Four headlamps and an obstacle sensor sit on the front member of a robot's chassis, which works outdoors. The member is 330 mm long outside, 20 mm square, and meets two side members of the same section at square corners. From its middle, the lamps stand in its front face at 112 and 128 mm to each side; they have M8 threads 16 mm long, 10 mm hexagon nuts, and wires at the back. The sensor's block hangs below on two M5 bolts at 15 mm to each side, which go on up into the floor above. Two lengthwise members meet its rear face at 20 mm to each side and can each pull down with 80 N. Two a year are needed.

Lamps that clamp on a thin wall and are wired from behind call for a tube. I take 6063-T6, 20 x 20 x 1.5, sawn with mitred ends so that the corners close, and drilled in a jig.

The lamp holes are 8.2 mm in the front wall. Behind each, the rear wall has a 14 mm hole that passes the nut with its tube spanner. The lamps are only 16 mm apart, so 2 mm of wall is left between each pair of these holes. That is acceptable near the ends, where bending is small.

The bending is largest between the lengthwise members: 80 N x 125 mm = 10 N m. At the sensor's bolt holes the section modulus is about 420 mm³, which gives 24 MPa.

Those bolts pass 6 mm holes in the upper wall and 9.2 mm holes in the lower. The larger ones admit a sleeve round each bolt, so that tightening it doesn't flatten the tube.

CAD program (CadQuery, mm):

```python
"""Front rail."""

import cadquery as cq

SIDES = (-1, 1)
LOOSE = 1  # more on a hole whose place a welded, rolled or folded piece sets
TUBE, TUBE_WALL = 20, 1.5
FRAME_HALF = 165
SLEEVE_D = {5: 9, 6: 10, 8: 12}
SLEEVE_PLAY = 0.2
LAMP_YS, LAMP_D = (-128, -112, 112, 128), 8
PANEL_PLAY = 0.2
SMALL_WAY = 14  # through the inner wall, for a nut with its tube or peg spanner
BLOCK_BOLT_Y = 15
BOLT = 5

lamps = [(y, 0) for y in LAMP_YS]
sonar_bolts = [(s * BLOCK_BOLT_Y, 0) for s in SIDES]

# the tube, its ends mitred
result = (
    cq.Workplane("XY")
    .polyline([
        (-FRAME_HALF, TUBE / 2),
        (FRAME_HALF, TUBE / 2),
        (FRAME_HALF - TUBE, -TUBE / 2),
        (-FRAME_HALF + TUBE, -TUBE / 2),
    ])
    .close()
    .extrude(TUBE / 2, both=True)
    .cut(cq.Workplane("XY").box(2 * FRAME_HALF, TUBE - 2 * TUBE_WALL, TUBE - 2 * TUBE_WALL))
)

# a lamp's hole in the outer wall, and the way to its back in the inner
result = (
    result.copyWorkplane(cq.Workplane("XZ"))
    .pushPoints(lamps).circle((LAMP_D + PANEL_PLAY) / 2).cutBlind(-TUBE / 2)
    .pushPoints(lamps).circle(SMALL_WAY / 2).cutBlind(TUBE / 2)
)

# the bolt's hole in the upper wall, and its sleeve's in the lower
result = (
    result.copyWorkplane(cq.Workplane("XY"))
    .pushPoints(sonar_bolts).circle((BOLT + LOOSE) / 2).cutBlind(TUBE / 2)
    .pushPoints(sonar_bolts).circle((SLEEVE_D[BOLT] + SLEEVE_PLAY) / 2).cutBlind(-TUBE / 2)
)
```
